A 220 g battery is strapped on a quadcopter's flat deck and must not slide in hard manoeuvres. Design what lies between them.

Datum: the craft's middle, x sideways, y aft. The battery covers y = -56 to 20. The deck is 26.6 mm wide from y = -31 to 18 and wider behind. Screw heads 6.7 mm across lie at (±10, -38.7) and (±18.3, 26.5). On each side a slot for cable ties, 12.5 to 15.5 mm from the middle, runs from y = 32 to 50, and a satellite module begins at y = 42.5.

Wires and air pass through triangular windows in the deck, which should stay open. Measured from x = 0 and from the line y = -3.5, their corners are (1.5, 1.8), (10, 1.8), (1.5, 12.5); (9.3, 7.5), (9.3, 24), (2.8, 15.8); and (1.5, 19), (9.8, 30), (1.5, 36.5). All three are mirrored about both lines, with 1.1 mm corners. 1,000 a year.

Grip is the whole task, so this is a sheet of chloroprene rubber, 1 mm thick, cut on a steel-rule die from self-adhesive stock. The strap supplies the pressure and the rubber the friction.

At the waist the pad is as wide as the deck, 26.6 mm. It ends at y = -35, just behind the front screw heads, and at y = 41, 1.5 mm short of the satellite module. It does not widen again with the deck, which keeps it off the rear screw heads, and behind y = 4 it narrows to 25 mm to keep off the tie slots. The battery overhangs it in front, where the screws leave no room.

Ten of the twelve deck windows are repeated in the pad. The front pair would leave only slivers of rubber round them, so the front edge is cut back in a V to y = -22 at the middle and leaves both open. The outline's corners have radii of 1 mm or more, which a bent steel rule can follow and which peel less easily.

The model, in CadQuery:

```python
"""Battery pad."""

import cadquery as cq

LATTICE_Y = -3.5  # the deck's triangles are mirrored about this line
LATTICE = [[(1.5, 1.8), (10, 1.8), (1.5, 12.5)], [(9.3, 7.5), (9.3, 24), (2.8, 15.8)], [(1.5, 19), (9.8, 30), (1.5, 36.5)]]
WINDOW_R = 1.1
BATTERY_PAD_T = 1
BATTERY_PAD_EDGE = [(0, -21, 2), (10.8, -35, 1), (13.3, -35, 1), (13.3, 0, 8), (12.5, 4, 8), (12.5, 36, 6), (10, 41, 2)]


def rounded(corners):
    """A plate from corners (x, y, radius)."""
    plate = cq.Workplane("XY").polyline([c[:2] for c in corners]).close().extrude(BATTERY_PAD_T)
    for x, y, r in corners:
        plate = plate.edges(cq.selectors.NearestToPointSelector((x, y, BATTERY_PAD_T / 2))).fillet(r)
    return plate


def both_sides(half):
    return half + [(-x, y, r) for x, y, r in reversed(half) if x]


def lattice(skip_front=False):
    """The deck's triangular windows."""
    return [[(side * x, LATTICE_Y + end * y, WINDOW_R) for x, y in triangle] for side in (-1, 1) for end in (-1, 1) for triangle in LATTICE
            if not (skip_front and end < 0 and triangle is LATTICE[-1])]


pad = rounded(both_sides(BATTERY_PAD_EDGE))
for window in lattice(skip_front=True):
    pad = pad.cut(rounded(window))

result = pad
```
